An electric spray drone shares its battery current among four rotor drives at two bars, one for plus and one for minus. The same part serves both.

Requirements, measured from the bar's middle:
- The battery lead comes in at 0, on an M6 lug 15 mm wide.
- Four drive leads leave on M6 lugs, 11 mm wide, at ±74 and ±94.
- Two fused branches begin at ±48, with M6 feet 13 mm wide.
- Two insulators with M4 threads carry the bar at ±61.
- Current: 200 A in hover and 500 A for short peaks, split evenly to left and right.
- All screws are driven from above, and nothing below can be reached.
- Damp air with traces of fertiliser.
- 400 a year.

Copper carries the current in little space. The bar is flat, so it is cut by laser from 6.35 mm plate, 204 x 16 mm, then tapped in a jig.

With the battery lead in the middle, each half carries only half the current. The narrowest section is at an M6 hole: (16 - 6) x 6.35 = 63.5 mm². That gives 100 / 63.5 = 1.6 A/mm² in hover and 3.9 A/mm² at the peak, so the bar stays cool.

The thickness also serves the screws. Nuts underneath couldn't be held, so all seven M6 holes are tapped right through, with about one diameter of thread. The two insulator holes are plain, 4.8 mm.

Tin plating, 5 µm thick, keeps the contact faces from corroding under the lugs. Rounded corners of 3 mm are kind to the leads.

CAD program (FreeCAD, mm):

```python
"""Busbar."""

import FreeCAD as App
import Part
from FreeCAD import Vector

BUSBAR_SIZE, BUSBAR_FEET, BUSBAR_LUGS = (204, 16, 6.35), (-61, 61), (-94, -74, 74, 94)
MAIN_LUG_X = 0
BRANCH_XS = (-48, 48)

length, width, thickness = BUSBAR_SIZE
bar = Part.makeBox(length, width, thickness, Vector(-length / 2, -width / 2, 0))
upright = [e for e in bar.Edges if e.BoundBox.ZLength > thickness / 2]
bar = bar.makeFillet(3, upright)


def holes(xs, d):
    """Cutters for through holes of diameter d along the middle of the bar."""
    return [Part.makeCylinder(d / 2, thickness + 2, Vector(x, 0, -1)) for x in xs]


busbar_holes = holes((*BUSBAR_LUGS, MAIN_LUG_X, *BRANCH_XS), 6)
result = bar.cut(holes(BUSBAR_FEET, 4.8) + busbar_holes)
Part.show(result)
```
